- Job: hold a motor's wound stator, carry off its heat and join the two end shields.
- Datum: front end face and shaft axis; the rear shield seats at 137.
- Shields: spigots 135.95 x 6 at both ends; one 4 x 16 dowel for each, on a 146 circle at 45°, 7 proud.
- Four M6 tie bolts pass through on a 165 circle at 45°.
- Stator: 130.2 ±0.06 outside, from 33 to 96, put in from the rear. It has a nose 4 wide that reaches radius 66.5, at 30°. It must stay tight at 94 °C and never turn under 27 Nm.
- Terminal box on top (across, rearward): M5 screws at (±33, 78.5) and (±33, 126.5); 4 mm dowels at (-33, 110.5) and (33, 94.5); 20 mm lead bush at (-14, 119); M5 earth stud at (33, 60.5).
- Room: the flange screws' heads begin 74.5 from the axis on all four sides.
- Rating plate on the side where across is negative: two 2.5 mm drive rivets, 9.5 and 72.5 from the front end face, 33 above the axis.
- Coolant mist. 3,000 a year.

Almost everything here runs straight from end to end, so I extrude the section in 6063-T6, saw it and bore it. The die gives the 7 mm tie-bolt ports, the corner voids and a 4.3 mm groove for the stator's nose.

The outside is 142 mm square, 3.5 mm inside the flange screws' heads. The as-extruded bore is 128 mm. Boring it to 130 JS7 from the rear leaves a 1 mm shoulder at 33, where the stack stops. Interference is 0.12 to 0.28 mm cold. At 94 °C it falls by about 0.11 mm, so the nose backs up the loosest fits.

The M5 holes lie 33 mm off the axis, where the round bore leaves 15 mm of wall for an 11.5 mm drilling. The web at each seam dowel is 8 mm wide, which leaves only 2 mm on each side of the hole. I accept that because the dowels only clock the shields.

The part in CadQuery (millimetres):

```python
"""Housing, built rearward along z from its front end face, with y up.

HOUSING_AT, REAR_AT, PLATE_AT, STACK_AT, BOX_AT and POWER_BUSH_AT count from the motor's flange face, 19 in front of that.
"""

from math import cos, radians, sin, tan
import cadquery as cq

HOUSING_AT = 19
REAR_AT = 156
HOUSING_L = REAR_AT - HOUSING_AT
BODY = 142
BODY_R = 20
REGISTER_D, REGISTER_L, REGISTER_LEAD = 136, 6.5, 1
BESIDE_REGISTER = REGISTER_D / 2 + 2.2
DIAGONALS = (45, 135, 225, 315)
DOWEL = (4, 16)
DOWEL_IN = 9
DOWEL_CIRCLE, DOWEL_ANGLE = 146, 45  # one clocks each end shield
BOLT_CIRCLE = 165
HOUSING_BORE, VOID_WALL, VOID_FROM, VOID_R = 128, 3, 38, 2
CORNER_WEB, PORT_D, PORT_WALL = 8, 7, 2  # a port in each corner leads its tie bolt to the thread
PLATE_AT = 60
PLATE_UP = 33
RIVET_PITCH = 63
RIVET_D = 2.5
STACK_AT = 52
STATOR_D = 130
STATOR_NOSE, NOSE_ANGLE, NOSE_PLAY = (4, 1.5), 30, 0.15  # width, height: behind a slot of each sheet, it runs in a groove of the extrusion
BOX_AT = 121.5
BOX_SCREWS = [(x, y) for x in (-33, 33) for y in (-24, 24)]
BOX_DOWELS = [(33, 8), (-33, -8)]
POWER_BUSH, POWER_BUSH_X, POWER_BUSH_AT = (20, 20, 7), 14, 138  # the hole's length and width, the depth that is lined
BUSH_LEAD = 0.5
EARTH_STUD_AT = (-33, -42)
EARTH_SPOT = (11, 0.3)
TAP_DRILL = {3: 2.5, 4: 3.3, 5: 4.2, 6: 5}


def polar(radius, angle):
    return radius * cos(radians(angle)), radius * sin(radians(angle))


def on_circle(diameter, angles):
    return [polar(diameter / 2, a) for a in angles]


def lean(height, angle):
    return height * tan(radians(angle))


def revolved(points):
    """Half a section, as (radius, z), revolved about z."""
    return cq.Workplane("XZ").polyline(points).close().revolve(360, (0, 0), (0, 1)).val()


def inside_of(line):
    """What the lathe takes off inside a line of (radius, z)."""
    return revolved([*line, (0, line[-1][1]), (0, line[0][1])])


def drilled(diameter, depth, thread=None, thread_depth=0):
    """A blind hole that goes down from z = 0 and ends in the drill's point; a thread stands at its major diameter."""
    r = diameter / 2
    mouth = [(thread / 2, 0), (thread / 2, -thread_depth), (r, -thread_depth)] if thread else [(r, 0)]
    return revolved([(0, 0), *mouth, (r, -depth), (0, -depth - lean(r, 31))])


def tapped(thread, thread_depth, depth):
    return drilled(TAP_DRILL[thread], depth, thread, thread_depth)


def bush_seat(diameter, depth):
    """The hole for a round bush, down from z = 0, with its lead-in."""
    r = diameter / 2
    return inside_of([(r + 2 * BUSH_LEAD, BUSH_LEAD), (r, -BUSH_LEAD), (r, -depth)])


DOWEL_AT = polar(DOWEL_CIRCLE / 2, DOWEL_ANGLE)


def register_line(mouth, way):
    """From the lead-in to the floor of a register that goes in along z by way."""
    r = REGISTER_D / 2
    return [(r + lean(REGISTER_LEAD, 30), mouth), (r, mouth + way * REGISTER_LEAD), (r, mouth + way * REGISTER_L)]


STATOR_SEAT_LINE = [*register_line(HOUSING_L, -1), (STATOR_D / 2 + 0.6, HOUSING_L - REGISTER_L), (STATOR_D / 2, HOUSING_L - REGISTER_L - 1), (STATOR_D / 2, STACK_AT - HOUSING_AT)]
HOUSING_TAPS = [(-x, BOX_AT + y - HOUSING_AT) for x, y in BOX_SCREWS]  # across, along
BOX_TAP, RIVET_DEPTH = (5, 9, 11.5), 6.5  # thread, its depth, drilled depth
RIVETS_AT = (PLATE_AT - RIVET_PITCH / 2, PLATE_AT + RIVET_PITCH / 2)
HOUSING_DOWELS = [(-x, BOX_AT + y - HOUSING_AT) for x, y in BOX_DOWELS]
HOUSING_EARTH = (-EARTH_STUD_AT[0], BOX_AT + EARTH_STUD_AT[1] - HOUSING_AT)
HOUSING_BUSH = (-POWER_BUSH_X, POWER_BUSH_AT - HOUSING_AT)


def rounded_bar(length, width, radius):
    """A bar as long as the housing, with its long edges rounded."""
    return cq.Workplane("XY").rect(length, width).extrude(HOUSING_L).edges("|Z").fillet(radius)


def extrusion():
    """The extruded body: a bore with the stator's groove, and in each corner a web with a tie bolt's port between two voids."""
    corners = cq.Workplane("XY").polarArray(BOLT_CIRCLE / 2, DIAGONALS[0], 360, 4)
    voids = (
        rounded_bar(BODY - 2 * VOID_WALL, BODY - 2 * VOID_WALL, BODY_R - VOID_WALL)
        .cut(cq.Workplane("XY").circle(BESIDE_REGISTER).extrude(HOUSING_L))
        .cut(cq.Workplane("XY").rect(2 * VOID_FROM, BODY).extrude(HOUSING_L))
        .cut(cq.Workplane("XY").rect(BODY, 2 * VOID_FROM).extrude(HOUSING_L))
        .cut(corners.rect(BODY_R * 2, CORNER_WEB).extrude(HOUSING_L))
    )
    bosses = (
        cq.Workplane("XY")
        .polarArray(BOLT_CIRCLE / 2, DIAGONALS[0], 360, 4)
        .circle(PORT_D / 2 + PORT_WALL)
        .extrude(HOUSING_L)
    )
    voids = (
        voids.cut(bosses)
        .edges("|Z")
        .filter(lambda e: min(abs(e.Center().x), abs(e.Center().y)) < VOID_FROM + 1)
        .fillet(VOID_R)
        .edges("|Z")
        .filter(lambda e: abs(abs(e.Center().x) - abs(e.Center().y)) < CORNER_WEB)
        .fillet(VOID_R / 2.5)
    )
    ports = cq.Workplane("XY").pushPoints(on_circle(BOLT_CIRCLE, DIAGONALS)).circle(PORT_D / 2).extrude(HOUSING_L)
    groove = (
        rounded_bar(2 * (STATOR_NOSE[1] + 0.5), STATOR_NOSE[0] + 2 * NOSE_PLAY, 0.5)
        .translate((STATOR_D / 2, 0, 0))
        .rotate((0, 0, 0), (0, 0, 1), NOSE_ANGLE)
    )
    return (
        rounded_bar(BODY, BODY, BODY_R)
        .cut(cq.Workplane("XY").circle(HOUSING_BORE / 2).extrude(HOUSING_L))
        .cut(voids)
        .cut(ports)
        .cut(groove)
    )


def on_top(across, along, below=0.0):
    """On the body's top flat, z outward."""
    return cq.Location((across, BODY / 2 - below, along), (-90, 0, 0))


housing = extrusion().cut(inside_of(register_line(0, 1))).cut(inside_of(STATOR_SEAT_LINE))

dowel_places = [
    cq.Location((*DOWEL_AT, 0), (180, 0, 0)),
    cq.Location((*DOWEL_AT, HOUSING_L), (0, 0, 0)),
    *[on_top(*p) for p in HOUSING_DOWELS],
]
for place in dowel_places:
    housing = housing.cut(drilled(DOWEL[0], DOWEL_IN).moved(place))

for p in HOUSING_TAPS:
    housing = housing.cut(tapped(*BOX_TAP).moved(on_top(*p)))

earth = on_top(*HOUSING_EARTH, EARTH_SPOT[1])
spot = cq.Workplane("XY").circle(EARTH_SPOT[0] / 2).extrude(1).val()
housing = housing.cut(spot.moved(earth)).cut(tapped(*BOX_TAP).moved(earth))

housing = housing.cut(bush_seat(POWER_BUSH[0], BODY / 4).moved(on_top(*HOUSING_BUSH)))

for at in RIVETS_AT:
    place = cq.Location((-BODY / 2, PLATE_UP, at - HOUSING_AT), (0, -90, 0))
    housing = housing.cut(drilled(RIVET_D, RIVET_DEPTH).moved(place))

result = housing
```
